Backbone of a robotic hand's palm, between fingers and wrist. x runs across, z toward the fingers; y = 0 holds the knuckle axes, + to the back.
- Knuckle axes (x/z): −29/119, −9.7/122, 9.2/120, 27.4/117, fanned outward 5, 2, 2, 5°. Their blocks sit behind, at y = 0, with M2 screws 8.5 and 13.5 below each axis, and step forward to rest on the plate's top edge, 5.3 below it.
- Drive housings, in front at y = −2.5: 20.5 to 55.5 below each axis, M2 screws at 5.15/−25 and −5.15/−45. Each has a 6.6 wide guide, open to the rear above its 6.5 high foot, whose slider's rear face runs at y = −6. Close it.
- Heel, also at y = −2.5: M3 at ±10/23 and ±6/17.3, 2 mm dowels at ±4.5/23.
- Control board at y = 2.5: M2 at ±23/66.5 and ±23/88.5. Its supply socket's pins stick out in front, within x ±7 and z 55 to 68: keep the metal 3.7 mm off the board there.
- Back cover: 2 mm screws from the front at −18.5/108, −0.25/117 and 18/107; M2 at 0/25.5.
- Motor leads pass through between z 28 and 48.
- Load: 300 N away from the wrist, 50 mm in front at z 30.
- 1,000 a year.

The neighbours in front and behind leave a 2.5 mm plate, so stiffness has to come from ribs. I mill it from 7075-T6, working from both faces.

The lead window, 18 × 19.5 mm, is a weak place. It leaves two legs, which I thicken to 6 mm over most of their width. The load bends them with 300 N × 50 mm = 15 N m. Their section modulus is about 80 mm³, which gives 190 MPa against a yield near 500. The window's corners have 3.5 mm radii. The plate is weaker still at z 69, where the ribs under the board end and the rails have hardly begun: bare, 62.5 × 2.5 mm, it has a section modulus of 65 mm³, and the same 15 N m gives 230 MPa, still under half the yield.

In front, a 6.5 mm wide rail rises to y = −5.95 behind each slider. It closes the guide with 0.05 mm of play and also keys the housing in line with its finger. A pocket in each rail holds grease.

Behind, a 2.5 mm spine stiffens the foot and gives the M3 countersinks depth. Four bosses of the same height carry the board. The top edge follows the fan of the fingers, 5.3 mm below each axis.

CAD program (build123d, mm):

```python
"""Chassis."""

import math
from build123d import *

SUNK_HEADS, HEAD_SUNK = {1.6: (3, 1), 3: (5.5, 1.65)}, 0.1  # ISO 7046 heads, across and high
SINK = {d: d + 2 * (high + HEAD_SUNK) for d, (_, high) in SUNK_HEADS.items()}
PLATE_T, RIB_H, PLATE_FOOT, PLATE_TOP = 2.5, 2.5, 13.8, -5.3
PLATE_EDGE = [(10, PLATE_FOOT), (16, 28), (16, 46), (29, 60), (33, 76), (35, 100)]
SPINE_TOP, RAIL_POCKET = 52, (3.5, 24)
LEG_RIB, LOW_RIB = (9, 15, 27.2, 50, 3.5), (8, 18, SPINE_TOP, 69, 1.8)  # beside the wire window and under the board: x, x, z, z, height
TAIL_POCKET, TAIL_POCKET_DEEP = (14, 55, 68), 1.2  # keeps the supply socket's pins off the metal: width, from, to
WIRE_WINDOW = (18, 28.5, 48)  # width, from, to
CHASSIS_BOLTS = [(-10, 23), (10, 23), (-6, 17.3), (6, 17.3)]
HEEL_PINS = [(-4.5, 23), (4.5, 23)]
SHELL_BOLTS = [(-18.5, 108), (-0.25, 117), (18, 107)]
TAB_R = 2
TONGUE_BOLT = (0, 25.5)
BOARD_Z = 77.5
BOARD_TAP = 4.3
BOARD_HOLES = [(x, y) for x in (-23, 23) for y in (-11, 11)]
PROXIMAL, LONG_PROXIMAL, SHORT_PROXIMAL = 35, 40, 31
FINGERS = {"index": (-29, 119, -5, PROXIMAL), "middle": (-9.7, 122, -2, LONG_PROXIMAL),
           "ring": (9.2, 120, 2, PROXIMAL), "little": (27.4, 117, 5, SHORT_PROXIMAL)}
FINGER_W = 14
PIN_D = 2
PIN_RUN = PIN_D + 0.05
KNUCKLE_BOLTS = (-8.5, -13.5)
SCREW_Y = -9
PLUNGER_W = 6.5
PLUNGER_T = 6
CUTTER_R = 1.5
HOUSING_TOP = -20.5
HOUSING_FOOT = -55.5
BLOCK_L = 6.5
HOUSING_BOLTS = [(5.15, -25), (-5.15, -45)]
GUIDE_PLAY = 0.05


def polar(r, angle, about=(0, 0)):
    return about[0] + r * math.cos(math.radians(angle)), about[1] + r * math.sin(math.radians(angle))


RAIL_TOP, RAIL_Z = SCREW_Y + PLUNGER_T / 2 + GUIDE_PLAY, (HOUSING_TOP + HOUSING_FOOT + BLOCK_L) / 2
ON_PLATE = [Pos(x, 0, z) * Rot(0, fan, 0) for x, z, fan, _ in FINGERS.values()]
TO_BACK = Rot(-90, 0, 0)
FAR = 200


def slab(x, y, z):
    return Solid.make_box(x[1] - x[0], y[1] - y[0], z[1] - z[0], Plane((x[0], y[0], z[0])))


def belt(*discs):
    """The outline drawn tight round discs (centre, radius), taken anticlockwise; a negative radius is a hollow."""
    runs = []
    for (a, ra), (b, rb) in zip(discs, discs[1:] + discs[:1]):
        side = math.degrees(math.atan2(b[1] - a[1], b[0] - a[0]) - math.acos((ra - rb) / math.dist(a, b)))
        runs.append((side, polar(ra, side, a), polar(rb, side, b)))
    edges = []
    for (centre, r), (before, _, start), (after, end, onward) in zip(discs, runs[-1:] + runs, runs):
        turn = (after - before) % 360 - 360 * (r < 0)
        edges += [Edge.make_three_point_arc(start, polar(r, before + turn / 2, centre), end)] if r else []
        edges.append(Edge.make_line(end, onward))
    return Face(Wire(edges))


def on_plate(place, x, z):
    p = (place * Pos(x, 0, z)).position
    return p.X, p.Z


def board_bolts():
    return [(x, BOARD_Z + y) for x, y in BOARD_HOLES]


top = [on_plate(place, x, PLATE_TOP) for place in ON_PLATE[::-1] for x in (FINGER_W / 2, -FINGER_W / 2)]
rib = PLATE_EDGE[:3] + [(LOW_RIB[1], SPINE_TOP)]
with BuildPart() as chassis:
    with BuildSketch(Plane.XZ):
        Polygon(*PLATE_EDGE, *top, *[(-x, z) for x, z in PLATE_EDGE[::-1]], align=None)
        add(belt((SHELL_BOLTS[1], TAB_R), ((SHELL_BOLTS[1][0], SHELL_BOLTS[1][1] - 10), TAB_R)))
    extrude(amount=PLATE_T)
    with BuildSketch(Plane.XZ):  # rails key the drive housings and close their guides; their pockets hold grease
        for place, (_, _, fan, _) in zip(ON_PLATE, FINGERS.values()):
            with Locations(on_plate(place, 0, RAIL_Z)):
                RectangleRounded(PLUNGER_W, HOUSING_TOP - HOUSING_FOOT - BLOCK_L - 0.2, 2, rotation=-fan)
                RectangleRounded(*RAIL_POCKET, CUTTER_R, rotation=-fan, mode=Mode.SUBTRACT)
    extrude(amount=-RAIL_TOP)
    with BuildSketch(Plane.XZ):  # spine and board bosses
        Polygon(*rib, *[(-x, z) for x, z in rib[::-1]], align=None)
        with Locations(*board_bolts()):
            Circle(2.3)
    extrude(amount=-RIB_H)
    add([slab(sorted((side * x0, side * x1)), (0, high), (z0, z1)) for x0, x1, z0, z1, high in (LEG_RIB, LOW_RIB) for side in (1, -1)])
    with BuildSketch(Plane.XZ):
        with Locations((0, sum(TAIL_POCKET[1:]) / 2)):
            RectangleRounded(TAIL_POCKET[0], TAIL_POCKET[2] - TAIL_POCKET[1], 2.5)
    extrude(amount=TAIL_POCKET_DEEP, mode=Mode.SUBTRACT)
    with BuildSketch(Plane.XZ):
        with Locations((0, sum(WIRE_WINDOW[1:]) / 2)):
            RectangleRounded(WIRE_WINDOW[0], WIRE_WINDOW[2] - WIRE_WINDOW[1], 3.5)
    extrude(amount=FAR, both=True, mode=Mode.SUBTRACT)
    with Locations(*[Pos(x, RIB_H, z) * TO_BACK for x, z in CHASSIS_BOLTS]):
        CounterSinkHole(3.2 / 2, SINK[3] / 2, counter_sink_angle=90)
    with Locations(Plane.XZ):
        with Locations(*SHELL_BOLTS, *[on_plate(place, *at) for place in ON_PLATE for at in HOUSING_BOLTS]):
            Hole(2.2 / 2)
        with Locations(*HEEL_PINS):
            Hole(PIN_RUN / 2)
        with Locations(TONGUE_BOLT, *[on_plate(place, 0, z) for place in ON_PLATE for z in KNUCKLE_BOLTS]):
            Hole(2 / 2)
    with Locations(*[Pos(x, RIB_H, z) * TO_BACK for x, z in board_bolts()]):
        Hole(2 / 2, BOARD_TAP)

result = chassis.part
```
